- Each arm of a 23 kg spraying drone is held in the body by two split clamps, 45 mm apart along its tube. This is the upper half of one clamp.
- Datum: the axis of the arm tube, 30 mm outside diameter.
- The lower half has the same 30 mm seat. Two M4 socket-head bolts (head 7 mm across, 4 mm high), 20.5 mm to each side of the axis, run down through it to fixed nuts.
- The body's upper plate lies with its underside 22 mm above the axis. Two M4 screws, 8.5 mm to each side, come down through it and reach 6.5 mm below that face.
- The arm must be fast before the upper plate goes on.
- Load: 114 N of lift at the motor, 640 mm from the body's centre, pushes up on the outer clamp, at 191 mm, with 1.25 kN.
- Free length along the tube: 15 mm to each side of the clamp's middle.
- 2,400 a year.

The cap has two separate jobs: clamp the tube, then carry the upper plate. It is milled from 6061-T6 as a block 8 mm long and 52 mm wide, with a 30 mm half bore.

The clamp bolts bear on shoulders 17.5 mm above the axis. Their 4 mm heads end at 21.5 mm, half a millimetre under the plate, so the arm can be tightened first and the plate laid on afterwards. The step's root has a 3.2 mm radius, which ends 16.7 mm from the middle; the bolt head starts at 17 mm.

The centre rises to 22 mm and takes the two M4 plate screws in tapped holes. About 9.6 mm of metal lies over the tube there, so a screw that reaches in 6.5 mm does not touch it.

The lower face stops 0.3 mm above the axis. With the same gap on the other half, the bolts close on the tube and not on each other's faces. Each bolt takes about 630 N of the lift.

The model, in FreeCAD:

```python
"""Arm clamp cap. The upper half. The clamp's bolts bear on its shoulders, so that the arm is fast before the upper plate is screwed on."""

import FreeCAD as App
import Part
from FreeCAD import Vector

CLEAR = {3: 3.4, 4: 4.5, 5: 5.5}
BODY_GAP = 44
TUBE_D = 30
CLAMP_W = 52
CLAMP_T = 8
CLAMP_BOLT_Y = 20.5
CLAMP_GAP = 0.3
CAP_SHOULDER, CAP_SHOULDER_ROUND, DECK_SCREW_Y = (13.5, 17.5), 3.2, 8.5


def clamp_half():
    """The tube runs along x through the origin."""
    clamp = Part.makeBox(CLAMP_T, CLAMP_W, BODY_GAP / 2 - CLAMP_GAP, Vector(-CLAMP_T / 2, -CLAMP_W / 2, CLAMP_GAP))
    tube = Part.makeCylinder(TUBE_D / 2, 2 * CLAMP_T, Vector(-CLAMP_T, 0, 0), Vector(1, 0, 0))
    bolts = [Part.makeCylinder(CLEAR[4] / 2, BODY_GAP, Vector(0, side * CLAMP_BOLT_Y, 0)) for side in (1, -1)]
    return clamp.cut([tube] + bolts)


y, z = CAP_SHOULDER
step = Part.makeBox(2 * CLAMP_T, CLAMP_W - y, BODY_GAP - z, Vector(-CLAMP_T, y, z))
corner = [e for e in step.Edges if abs(e.CenterOfMass.y - y) < 1e-6 and abs(e.CenterOfMass.z - z) < 1e-6]
step = step.makeFillet(CAP_SHOULDER_ROUND, corner)

cap = clamp_half().cut([step, step.mirror(Vector(0, 0, 0), Vector(0, 1, 0))])
cap = cap.cut([Part.makeCylinder(4 / 2, BODY_GAP, Vector(0, side * DECK_SCREW_Y, 0)) for side in (1, -1)])

result = cap
Part.show(result)
```
